When the mister is lowered into our robot, its basin must connect to the drain by itself, and let go again when lifted. Please design the basin's half of that connection.

Datum: the basin's underside, on the drain's axis. The basin is polypropylene; its floor is 2.15 mm thick, with a 10.3 mm hole. The joint to it is permanent and must not leak.

Below waits a fixed socket. Its funnel is 28 mm wide at 26.6 mm down and narrows to a 13.6 mm bore, which runs from 36.6 to 52.6 mm down. A 10 x 2 mm FKM O-ring must seal in that bore. The tail must not touch the bore's floor.

The liquid is disinfectant, with at most 0.03 bar. The basin should drain dry, so nothing may stand up above its floor. One for each robot, 100 a year.

A permanent tight joint to a polypropylene basin means polypropylene here too, so that it can be spin welded. All of it is round, so I turn it from bar.

A flange of 20 × 3 mm gives the weld its face. A 10 mm pilot, 1.2 mm high, centres the part in the basin's hole. The spin weld melts away about 0.5 mm of height, so once welded the pilot ends about 0.45 mm below the floor's surface. A 2 mm pilot would have only 0.15 mm to spare before the weld; it would end some 0.35 mm above the floor and hold liquid back.

The stem is 13.4 mm thick, 0.2 mm under the socket's bore. It ends 50 mm down as drawn, which leaves 2.6 mm to the bore's floor; the weld lifts it by about 0.5 mm, so that 3.1 mm is left. The O-ring sits 4 mm above the tip, 9 mm deep in the bore, so small errors in height don't matter. Its groove is 10.2 mm across at the root and 2.7 mm wide: the 1.7 mm left for a 2 mm ring squeezes it by 15 %.

The passage is 7 mm. A wider one would thin the 1.6 mm wall under the groove. A 1 mm chamfer at the tip helps it in from the funnel.

The part in build123d (millimetres):

```python
"""Drain tail. Welded under the basin at z = 0; it plugs into the drain socket as the mister is lowered."""

from build123d import *

BARB_FLANGE = (20, 3)
SPIGOT_D, SPIGOT_GROOVE = 13.4, (10.2, 2.7)  # the stem's diameter; the root and width of its groove for a 10 x 2 O-ring
TAIL_L, TAIL_BORE, TAIL_RING, TAIL_PILOT = 50, 7, 4, (10, 1.2)  # TAIL_RING: from the tip to the O-ring; the pilot finds the hole in the basin's floor, and stays below its surface when the weld lifts it by 0.5
UP = (Align.CENTER, Align.CENTER, Align.MIN)


def half_section(*points):
    """A half section, (radius, z), to revolve about Z."""
    with BuildSketch(Plane.XZ) as sketch:
        Polygon(*points, align=None)
    return sketch.sketch


r, bore, (flange, thickness), (root, width), ring = SPIGOT_D / 2, TAIL_BORE / 2, BARB_FLANGE, SPIGOT_GROOVE, TAIL_RING - TAIL_L
with BuildPart() as tail:
    revolve(half_section((bore, 0), (flange / 2, 0), (flange / 2, -thickness), (r, -thickness), (r, ring + width / 2), (root / 2, ring + width / 2), (root / 2, ring - width / 2), (r, ring - width / 2),
                         (r, 1 - TAIL_L), (r - 1, -TAIL_L), (bore, -TAIL_L)), Axis.Z)
    Cylinder(TAIL_PILOT[0] / 2, TAIL_PILOT[1], align=UP)
    Hole(bore)

result = tail.part
```
